- Output shaft of a worm gearbox that tilts a robot's tool turret. It drives a link plate at each end.
- Datum: middle of the worm wheel, measured along the shaft to both sides.
- Worm wheel: 20 mm wide, bored 22 mm, with two opposite keyways for 6 mm keys.
- Ball bearings, 20 mm bore, from 11 to 20 mm on each side.
- Lip seals for a 20 mm shaft, from 20 to 24 mm.
- Link plates: from 26 to 34 mm, each with a 15 mm square hole. They must have no play and come off with hand tools.
- Torque: up to 175 N m, shared by the two links. Slow, both ways.
- 60 a year.

Both ends do the same job, so the shaft is symmetrical. It is turned from 42CrMo4, 82 mm long. The middle is 22 mm across for the wheel, and its two shoulders locate the bearings. Two opposite key seats share the torque and keep the load balanced.

The links sit on squares milled and ground to 15.00 mm across. With half of 175 N m on each, a solid square of that size sees 4.81 × 87,500 / 15³ = 125 MPa in shear, and the bore adds a few per cent. The steel would bear it even if one link took everything for a moment.

Each square ends 0.5 mm short of the link's outer face. A thin M12 × 1 nut therefore pulls the link hard against the shoulder at 26 mm and not against the shaft's own end. A 2 mm relief groove lets the thread run out before the square. An 8.2 mm bore goes right through.

Each square is ground to its own link's hole with 0 to 0.01 mm of interference, so that the link taps on and has no play. The two are marked as a pair. A 14.94 mm square, which slides on, rocks about 0.26° each way in a 15 mm hole, and the nut can't prevent it: 15 kN, about all that the hollow thread should bear, holds 0.15 × 15,000 × 0.009 = 20 N m by friction at the shoulder, not 87.5.

Two things are asked of the link's designer. A puller's claws won't go into the 2 mm between gearbox and link, so each link needs two M4 threads, 28 mm apart on either side of its hole. A hand puller screwed into them draws the link off against the shaft's end. The hole also needs a 0.3 mm chamfer on its inner edge, which starts the link on the square and clears the corner at the shoulder.

The part in build123d (millimetres):

```python
"""Tilt shaft."""

import math
from build123d import *

LEAD_IN = 0.5  # chamfer on bores and shaft ends
TIGHT = 0.04
KEY_W = 6
KEY_SEAT = 3.5


def both(size, middle=0):
    return (middle - size, middle + size)


WHEEL_SIDE = 11
SHAFT_D = 20
SHAFT_SEAT = 22
SHAFT_BORE = 8.2
SQUARE = 15  # each ground to its own link's hole, with 0 to 0.01 of interference
SHAFT_THREAD = 12
LINK_Y = 26
LINK_T = 8
TOP = (0, 0, 1)
FRONT = (1, 0, 0)
LEFT = (0, 1, 0)
CUT = Mode.SUBTRACT


def at(face, level, spot=(0, 0)):
    """A place on the face that looks that way, z pointing out; spot: the other two coordinates."""
    axis = [abs(c) for c in face].index(1)
    origin = (*spot[:axis], level, *spot[axis:])
    return Location(Plane(origin, x_dir=LEFT if face[0] else FRONT, z_dir=face))


def on(face, level, spots=((0, 0),)):
    return [at(face, level, spot) for spot in spots]


def outline(corners):
    """A sketch through corners (u, v) or (u, v, radius)."""
    points, turns = [Vector(*c[:2]) for c in corners], []
    for k, (point, corner) in enumerate(zip(points, corners)):
        a, b = (points[k - 1] - point).normalized(), (points[(k + 1) % len(points)] - point).normalized()
        radius, half = corner[2] if len(corner) > 2 else 0, math.radians(a.get_angle(b)) / 2
        leg = radius / math.tan(half)
        crown = point + (a + b).normalized() * (radius / math.sin(half) - radius) if radius else None
        turns.append((point + a * leg, crown, point + b * leg))
    edges = []
    for k, (start, crown, end) in enumerate(turns):
        if (start - turns[k - 1][2]).length > 1e-6:
            edges.append(Edge.make_line(turns[k - 1][2], start))
        if crown is not None:
            edges.append(Edge.make_three_point_arc(start, crown, end))
    return Face(Wire(edges))


def oblong(us, vs, radius=0):
    return [(us[0], vs[0], radius), (us[1], vs[0], radius), (us[1], vs[1], radius), (us[0], vs[1], radius)]


def prism(axis, span, corners, mode=Mode.ADD):
    """Extrudes an outline along "x", "y" or "z" over span."""
    low, high = sorted(span)
    plane, way = {"x": (Plane.YZ.offset(low), FRONT), "y": (Plane.XZ.offset(-low), LEFT), "z": (Plane.XY.offset(low), TOP)}[axis]
    extrude(plane * outline(corners), high - low, dir=way, mode=mode)


def spun(places, corners, mode=Mode.ADD):
    """Revolves an outline (radius, height) about each place's z."""
    with BuildPart() as tool:
        revolve(Plane.XZ * outline(corners), Axis.Z)
    with Locations(*places):
        add(tool.part, mode=mode)


def turned(start, *steps, bore=0, lead=LEAD_IN, place=Location()):
    """A body of steps (diameter, end) along z, with a bore or steps of bores, and a lead-in on each outer corner."""
    def stairs(rows):
        return [(d / 2, z) for (d, end), begin in zip(rows, [start] + [r[1] for r in rows]) for z in (begin, end)]
    points = [Vector(*p) for p in stairs(steps) + stairs(bore if isinstance(bore, list) else [(bore, steps[-1][1])])[::-1]]
    corners = []
    for k, point in enumerate(points):
        a, b = points[k - 1] - point, points[(k + 1) % len(points)] - point
        size = min(lead, math.floor(3 * min(a.length, b.length)) / 10)
        broken = point.X > 0 and size > 0 and b.cross(a).Z > 0
        corners += [point + a.normalized() * size, point + b.normalized() * size] if broken else [point]
    spun([place], [(p.X, p.Y) for p in corners])


def key_seat(d, middle, length, side=1):
    prism("x", (side * (d / 2 - KEY_SEAT), side * d), oblong(both(KEY_W / 2), both(length / 2, middle), KEY_W / 2), CUT)


def flats(across, span, count=2):
    with Locations((0, 0, min(span))), PolarLocations(across / 2, count, 90):
        Box(10, 30, abs(span[1] - span[0]), align=(Align.MIN, Align.CENTER, Align.MIN), mode=CUT)


back = None
shoulder = LINK_Y
hub_end = LINK_Y + LINK_T

square, end = (shoulder, hub_end - 0.5), hub_end + 7
start = [(SHAFT_D, -WHEEL_SIDE)] if back else [(SHAFT_THREAD, -square[1]), (SHAFT_D, -WHEEL_SIDE)]
with BuildPart() as part:
    turned(-(back or end), *start, (SHAFT_SEAT + TIGHT, WHEEL_SIDE), (SHAFT_D, square[1]), (SHAFT_THREAD, end), bore=SHAFT_BORE)
    for way in (1,) if back else (1, -1):
        flats(SQUARE, [way * z for z in square], 4)
        spun(on((0, 0, way), way * square[1]), oblong((SHAFT_THREAD / 2 - 0.7, SHAFT_THREAD), (0, 2)), CUT)
    for side in (-1, 1):
        key_seat(SHAFT_SEAT, 0, 18, side)

result = part.part
```
